A crawler's wheel needs a rim for a stock 2.2 inch tyre, whose beads are 56 mm in bore, 2.5 mm thick and 38 mm apart over their outsides. Each bead is pinched by a separate flat ring, 3.04 mm thick, held by six M3 x 8 screws on a 50 mm circle. From the tyre's middle plane, outboard positive, the drive hub ends in a 17.5 mm face at 4.5 mm. On that face stands a hexagon 11.95 mm across flats and 4.8 mm long, its corners rounded to 13.2 mm, with an M4 thread in its end. A fixed 28 mm barrel comes in from inboard as far as 2.5 mm. The wheel carries up to 176 N and 2.94 N m, dry and indoors. 600 a year.

At 600 a year without dies, I turn the rim from a 6061-T6 slug in two chuckings, and mill the socket, windows and threads.

Shoulders of 62 mm start 2 mm in from each end of the 38 mm width. When a ring seats on the metal, the 2.5 mm bead is squeezed to 2, a fifth, whatever the fitter's hand. Between the shoulders the rim is cut down to 49 mm over a 44 mm bore, a wall of 2.5 mm. Its ends stay 6 mm thick, which the M3 threads need.

The bore leaves 8 mm round the fixed barrel. An 8 mm web starts at 4.5 mm, on the hub's face, and so clears the barrel's end by 2. Its socket is 12.05 across flats and 5 deep, so the web seats on the face before the hexagon bottoms. The cutter leaves 1.7 mm corners, which clear the hexagon's rounded ones. Six 11 mm windows save 12 g.

The part in build123d (millimetres):

```python
"""Rim. +z is outboard. Each bead lies on a seat, between a shoulder and a bead ring."""

import math
from build123d import *

def on_circle(count, circle, start=0):
    return [(circle / 2 * math.cos(a), circle / 2 * math.sin(a)) for a in (math.radians(start + k * 360 / count) for k in range(count))]


CLEAR = {2: 2.4, 3: 3.4, 4: 4.5}
PITCH = {2: 0.4, 3: 0.5, 4: 0.7}
LEAD_IN = 0.4
SIDES = (-1, 1)
TRACK = 270
BEARING_W = 5
WHEEL_BEARING_X = (TRACK - BEARING_W) / 2
HUB_X = 97
HUB_COLLAR_L = 2
HUB_SHOULDER = WHEEL_BEARING_X + BEARING_W - HUB_X
HUB_L = HUB_SHOULDER + HUB_COLLAR_L
HEX_AF = 12
HEX_PLAY = 0.05
BEAD_SEAT_D = 56
BEAD_GAP = 2
RIM_W, RIM_D, RIM_BORE, WAIST_D, WAIST_W = 38, 62, 44, 49, 20
WEB_FROM, WEB_T, SOCKET_DEPTH, SOCKET_CORNER = HUB_X + HUB_L - TRACK / 2, 8, 5, 1.7
WINDOWS, WINDOW_D = on_circle(6, 30, 30), 11
BEAD_SCREWS, BEAD_SCREW_L = 6, 8
BEAD_HOLES = on_circle(BEAD_SCREWS, 50)
BEAD_RING_T = 3.04
ON = (Align.CENTER, Align.CENTER, Align.MIN)


def thread_depths(d, engaged):
    """How deep a blind hole is tapped and drilled for a screw that goes so far in."""
    tapped = engaged + 1.5 * PITCH[d]
    return round(tapped + 0.05, 1), round(tapped + 1.5 * PITCH[d] + 0.1, 1)


def tapped_hole(d, engaged):
    """Blind threads at the current locations."""
    tapped, drilled = thread_depths(d, engaged)
    Hole(d / 2, tapped)
    Hole((d - PITCH[d]) / 2, drilled)


def rims_at(part, z, *diameters):
    """The circular edges of those diameters at height z."""
    return [e for e in part.edges().filter_by(GeomType.CIRCLE) if abs(e.arc_center.Z - z) < 1e-3 and any(abs(2 * e.radius - d) < 1e-3 for d in diameters)]


with BuildPart() as rim:
    Cylinder(BEAD_SEAT_D / 2, RIM_W)
    Cylinder(RIM_D / 2, RIM_W - 2 * BEAD_GAP)
    with BuildSketch():
        Circle(RIM_D)
        Circle(WAIST_D / 2, mode=Mode.SUBTRACT)
    extrude(amount=WAIST_W / 2, both=True, mode=Mode.SUBTRACT)
    Hole(RIM_BORE / 2)
    with Locations((0, 0, WEB_FROM)):
        Cylinder(RIM_BORE / 2, WEB_T, align=ON)
    for side in SIDES:
        chamfer(rims_at(rim, side * RIM_W / 2, BEAD_SEAT_D, RIM_BORE), LEAD_IN)
    with BuildSketch(Plane.XY.offset(WEB_FROM)) as socket:
        RegularPolygon((HEX_AF + HEX_PLAY) / 2, 6, major_radius=False)
        fillet(socket.vertices(), SOCKET_CORNER)
    extrude(amount=SOCKET_DEPTH, mode=Mode.SUBTRACT)
    chamfer([e for e in rim.edges() if abs(e.center().Z - WEB_FROM) < 1e-3 and math.hypot(e.center().X, e.center().Y) < HEX_AF], 0.3)
    Hole(CLEAR[4] / 2)
    with Locations(*WINDOWS):
        Hole(WINDOW_D / 2)
    for face in (Plane.XY, Plane.XY.rotated((0, 180, 0))):
        with Locations(face.offset(RIM_W / 2)), Locations(*BEAD_HOLES):
            tapped_hole(3, BEAD_SCREW_L - BEAD_RING_T)

result = rim.part
```
